A hand-worked door bolt needs its sliding member, which crosses from the door into a keeper on the frame. Distances run inward from the door's edge, heights from the door's face.

- Two guides, at 8 to 18 and 41.5 to 51.5 mm, are 14.4 mm wide inside, with undersides at 8.5 mm.
- Rests at 0 to 4.5 and 60.5 to 62.3 mm support it at height 5. A spring leaf rubs along its back.
- The knob's axis travels from 57 mm (shot) to 72.5 (drawn). Its 4.6 mm tenon is riveted from behind and must end flush.
- When drawn, it stops against two legs at 80.7 mm, 5.2 apart inside and 8.8 outside.
- The keeper spans 2 to 11.5 mm beyond the edge, with an opening 15 mm wide. The nose passes through it when shot and clears the door's edge when drawn.
- Door load: 300 N anywhere along the keeper, towards the door.
- 200,000 a year, indoors or sheltered.

The guides and rests leave 3.5 mm of height, and the load sets the least thickness. At the keeper's far side, 300 N x 11.5 mm gives 3,450 N·mm. A section of 13.5 x 3 mm sees about 170 MPa, and S235 yields at 235; at 2.5 mm it would see 245. So the bar is 3 mm thick and can sink 0.5 mm onto the rests.

The width of 13.5 mm leaves 0.9 mm of play in the guides and 1.5 in the keeper. The nose is 69.5 mm ahead of the knob: 12.5 mm out when shot, 3 mm inside when drawn. Its last 4 mm is eased by 0.4 mm on both sides and the front, to find the keeper.

The tail is rounded to 8 mm radius and enters 0.3 mm between the stop's legs. The back stays flat, so nothing catches on leaf or rests. The 4.8 mm hole is countersunk there to 6.5 mm for the rivet.

It is blanked from strip, coined and zinc plated.

The part in FreeCAD (millimetres):

```python
"""Bar: x runs inward from the knob's axis, z from the bar's back, away from the door."""

from math import sin, sqrt, tan

import FreeCAD as App
import Part
from FreeCAD import Vector

BAR_W, BAR_T, BAR_AHEAD, BAR_BEHIND = 13.5, 3, 69.5, 8.5
TAIL_R, BAR_CORNER_R, BAR_EDGE_R = 8, 1.2, 0.5
NOSE_L, NOSE_EASE, NOSE_R = 4, 0.4, 20  # lead-in for the keeper
RIVET_HOLE, HEAD_D = 4.8, 6.5  # countersunk at the back


def mirrored(corners):
    return corners + [(x, -y, r) for x, y, r in reversed(corners)]


TAIL_TIP = BAR_BEHIND + TAIL_R * (sqrt(2) - 1)  # where the tail's two 45 degree flanks meet
BAR_OUTLINE = [(TAIL_TIP, 0, TAIL_R)] + mirrored([(TAIL_TIP - BAR_W / 2, BAR_W / 2, BAR_CORNER_R), (NOSE_L - BAR_AHEAD, BAR_W / 2, NOSE_R),
                                                  (-BAR_AHEAD, BAR_W / 2 - NOSE_EASE, BAR_CORNER_R)])


def rounded(corners):
    """A face from its corners: x, y, radius."""
    points = [Vector(x, y, 0) for x, y, r in corners]
    arcs = []
    for i, (x, y, r) in enumerate(corners):
        corner = points[i]
        back = (points[i - 1] - corner).normalize()
        ahead = (points[(i + 1) % len(points)] - corner).normalize()
        half = back.getAngle(ahead) / 2
        inward = (back + ahead).normalize()
        arcs.append(Part.Arc(corner + back * (r / tan(half)),
                             corner + inward * (r / sin(half) - r),
                             corner + ahead * (r / tan(half))))
    edges = []
    for arc, following in zip(arcs, arcs[1:] + arcs[:1]):
        edges += [arc.toShape(), Part.LineSegment(arc.EndPoint, following.StartPoint).toShape()]
    return Part.Face(Part.Wire(edges))


bar = rounded(BAR_OUTLINE).extrude(Vector(0, 0, BAR_T))

lead_in = Part.Face(Part.makePolygon([
    Vector(-BAR_AHEAD, -BAR_W, BAR_T - NOSE_EASE),
    Vector(NOSE_L - BAR_AHEAD, -BAR_W, BAR_T),
    Vector(-BAR_AHEAD, -BAR_W, BAR_T),
    Vector(-BAR_AHEAD, -BAR_W, BAR_T - NOSE_EASE),
])).extrude(Vector(0, 2 * BAR_W, 0))
bar = bar.cut(lead_in)

# the rim of the front and the lead-in, without the crease between them
rim = [e for e in bar.Edges
       if e.CenterOfMass.z > BAR_T - 2 * NOSE_EASE and abs(e.CenterOfMass.x - (NOSE_L - BAR_AHEAD)) > 0.01]
bar = bar.makeFillet(BAR_EDGE_R, rim)

hole = Part.makeCylinder(RIVET_HOLE / 2, BAR_T + 2, Vector(0, 0, -1))
countersink = Part.makeCone(HEAD_D / 2, 0, HEAD_D / 2)
result = bar.cut(hole).cut(countersink)
Part.show(result)
```
